People start and stop a home robot with one round push button in the front of its base. Take the middle of the button's outer face as datum, with the axis horizontal. The housing's wall is 2.5 mm thick, leans back 7.5 degrees at the top, and has an 18.6 mm hole on that axis; the button should lie flush with it. A tact switch stands behind: its round plunger is 3.5 mm in diameter, ends 12 mm behind the datum, is free over its first 5 mm, and moves 0.25 mm. The button must not come out if a child picks at it. 2,000 are needed a year.

With only 0.25 mm of travel, any looseness between button and switch would be felt, so the button sits directly on the plunger. It is one ABS moulding with a hollow stem. The stem's bore is 3.44 mm, 0.06 mm under the plunger, and grips it over 4 mm. A closed stem grips too hard: it presses with some 12 MPa on 44 mm², so at a friction of 0.2 it takes about 100 N to push on. All of that goes through the switch, and a tact switch of this size bears some 50 N at most. So the stem has a slit across its end, 0.8 mm wide and 8 mm deep; its halves spring apart, and about 10 N seats it.

The cap is 18 mm at its base and tapers by 1 degree, which leaves at least 0.3 mm all round in the hole. Its face is cut at 7.5 degrees to lie flush with the wall, and its edge is rounded by 0.5 mm. Since the face slopes, the button must sit one way up, but cap, hole and plunger are round: without a key it can turn 25 degrees before its flange meets the wall. Its edge then stands 0.5 mm out of flush. So the flange has a notch at its highest point, 1.6 mm wide and 1.2 mm deep. The housing's designer is asked for a rib on the inside of the wall to stand in it, 1.2 mm wide and 2.5 mm high, that runs up from 9.6 mm above the axis to the ledge inside the housing's top edge. With 0.2 mm free on each side of the rib, the button can turn about 1 degree, which puts its edge 0.02 mm out of flush. The housing's mould core draws out downward, and would catch on a rib below the hole.

A 21 mm flange, 1.5 mm thick, begins 3.1 mm behind the face. It clears the 2.5 mm wall by 0.6 mm, so it does not hinder the stroke, but it cannot pass the hole if someone pulls. The cap is hollowed to a 1.8 mm face, so that it does not sink over a thick core. The stem's wall is 1.7 mm at its root, nearly as thick as the face, and may still draw a faint ring there.

The model, in CadQuery:

```python
"""Button. z points out of the base, y up."""

import math
import cadquery as cq

DRAFT = 1.0
TIGHT = 0.06
BUTTON_D = 18
BUTTON_Y = -97.8
BUTTON_SLOPE = 7.5
BUTTON_FLANGE = (21, 3.1, 4.6)  # diameter, and depth of its front and back
BUTTON_NOTCH = (1.6, 1.2)  # width and depth, at the top of the flange; a rib of the housing, 1.2 wide, stands in it
STEM_SLIT = (0.8, 8)  # width and depth, across the stem's end
KEY_Y = -80
KEY_PLUNGER, KEY_REACH, KEY_GRIP = 3.5, 5.75, 4  # plunger of a PTS645Vx83, and how much of it the button grips


def tan(degrees):
    return math.tan(math.radians(degrees))


def cone(d, start, end, draft=0.75):
    """A round post or core pin along z: d across at start, and wider by its draft toward end."""
    height = end - start
    return cq.Workplane(obj=cq.Solid.makeCone(d / 2, d / 2 + height * tan(draft), height, cq.Vector(0, 0, start)))


def layer(front, back=20):
    """All that lies between two depths below the button's sloping face."""
    return (
        cq.Workplane("XY")
        .box(60, 60, back - front, centered=(True, True, False))
        .translate((0, 0, -back))
        .rotate((0, 0, 0), (1, 0, 0), -BUTTON_SLOPE)
    )


reach, (rim, front, back) = KEY_Y - KEY_REACH + KEY_GRIP - BUTTON_Y, BUTTON_FLANGE
hollow = cone(BUTTON_D - 3, -7, 3, -DRAFT).intersect(layer(1.8))
brim = cone(rim, -7, 3, -DRAFT).intersect(layer(front, back))  # keeps it behind the housing's wall

# keys the button, so that its face slopes with the wall
notch = (
    cq.Workplane("XY")
    .box(BUTTON_NOTCH[0], 5, 20, centered=(True, False, True))
    .translate((0, rim / 2 - BUTTON_NOTCH[1], 0))
)

# the slit lets the stem's halves spring apart; it narrows by its draft
slit = (
    cq.Workplane("XZ")
    .polyline([
        (side * (STEM_SLIT[0] / 2 - deep * tan(0.5)), deep - reach)
        for side, deep in ((-1, 0), (1, 0), (1, STEM_SLIT[1]), (-1, STEM_SLIT[1]))
    ])
    .close()
    .extrude(4, both=True)
)

button = (
    cone(BUTTON_D, -7, 3, -DRAFT)
    .intersect(layer(0, back))
    .faces(">Z").edges().fillet(0.5)
    .union(brim)
    .cut(notch)
    .cut(hollow)
    .union(cone(5.6, -reach, -1))
    .cut(cone(KEY_PLUNGER - TIGHT, -reach, KEY_GRIP - reach, -0.1))  # grips the switch's plunger
    .cut(cone(2.8, -reach, -2.4, -0.5))
    .cut(slit)
)

result = button
```
